A clear acrylic cover on an underwater vehicle's back needs protection from knocks against nets and piles, without blocking the optical modem that shines out through its sides and top. The cover is 54 mm across and 60 mm high, with its upper edge rounded to 12 mm. Both parts stand on the same flat flange, 66 mm across. Three M3 × 16 screws, 120° apart and 5 mm above that flange, pass through this part and the cover into a core of 20.7 mm radius. It stays in sea water for months at a time. The yearly need is 20.

The modem needs open sides, and the acrylic must not take the blow. That makes a cage, and at 20 a year I sinter it in PA12, which needs no tool and doesn't corrode.

It is 66 mm across, flush with the flange, and 65 mm high with 4 mm walls. It clears the cover by 2 mm at the sides and 1 mm at the top, so a light knock bends the cage before it reaches the acrylic. Only the foot fits closely, with 0.3 mm all round, to centre it.

Six windows of 26 × 47 mm leave six posts, each about 8 mm wide on the outside. A 36 mm eye opens the top. The three screws lie under posts, in the solid 11 mm foot, with their heads sunk 2 mm. The top edge is rounded to 11 mm, so that nets slide off.

The model, in build123d:

```python
"""Turret cage."""

from math import cos, radians, sin
from build123d import *

BREAK = 0.5
TURRET_D = 66
TURRET_TOP = 182
TURRET_SEAT_R = 103
TURRET_BASE_H = 14
TURRET_SCREW_AT = 5
TURRET_EDGE_R = 7
CAGE_H, CAGE_WALL, CAGE_FOOT_H, CAGE_EYE_D, CAGE_WINDOW_W, CAGE_SINK = TURRET_TOP - TURRET_SEAT_R - TURRET_BASE_H, 4, 11, 36, 26, 2
GLASS_D = 54
CLEAR = {3: 3.4, 4: 4.5, 5: 5.5}


def outline(points, plane=Plane.XY):
    """A sketch through the points (u, v) or (u, v, corner radius)."""
    if sum(a[0] * b[1] - b[0] * a[1] for a, b in zip(points, [*points[1:], points[0]])) < 0:
        points = points[::-1]
    with BuildSketch(plane) as sketch:
        Polygon(*[p[:2] for p in points], align=None)
        for p in points:
            if len(p) > 2:
                fillet(sketch.vertices().sort_by_distance((p[0], p[1], 0))[0], p[2])
    return sketch.sketch


def section(points):
    """The half section (radius, z) of a round piece."""
    return outline(points, Plane.XZ)


def rounds(plane, d, spots=((0, 0),)):
    with BuildSketch(plane) as sketch:
        with Locations(*spots):
            Circle(d / 2)
    return sketch.sketch


def slab(plane, w, h, r, spots=((0, 0),)):
    with BuildSketch(plane) as sketch:
        with Locations(*spots):
            RectangleRounded(w, h, r)
    return sketch.sketch


def polar(r, angle):
    return r * cos(radians(angle)), r * sin(radians(angle))


def radial(r, angle, z):
    """A plane on a cylinder about z that faces outward."""
    return Plane((*polar(r, angle), z), x_dir=(0, 0, 1), z_dir=(*polar(1, angle), 0))


TURRET_SCREW_ANGLES = (60, 180, 300)

r, foot, inside, eye = TURRET_D / 2, GLASS_D / 2 + 0.3, TURRET_D / 2 - CAGE_WALL, CAGE_EYE_D / 2
with BuildPart() as cage:
    revolve(section([(foot + BREAK, 0), (r, 0), (r, CAGE_H, TURRET_EDGE_R + CAGE_WALL), (eye, CAGE_H), (eye, CAGE_H - CAGE_WALL), (inside, CAGE_H - CAGE_WALL, TURRET_EDGE_R),
                     (inside, CAGE_FOOT_H), (foot, CAGE_FOOT_H), (foot, BREAK)]), Axis.Z)
    low, high = CAGE_FOOT_H + 1, CAGE_H - CAGE_WALL - 2
    for angle in range(30, 360, 60):
        extrude(slab(radial(r, angle, (low + high) / 2), high - low, CAGE_WINDOW_W, 4), amount=-r / 3, mode=Mode.SUBTRACT)
    for angle in TURRET_SCREW_ANGLES:
        seat = radial(r, angle, TURRET_SCREW_AT)
        extrude(rounds(seat, CLEAR[3]), amount=foot - r - 1, mode=Mode.SUBTRACT)
        extrude(rounds(seat, 6.2), amount=-CAGE_SINK, mode=Mode.SUBTRACT)

result = cage.part
```
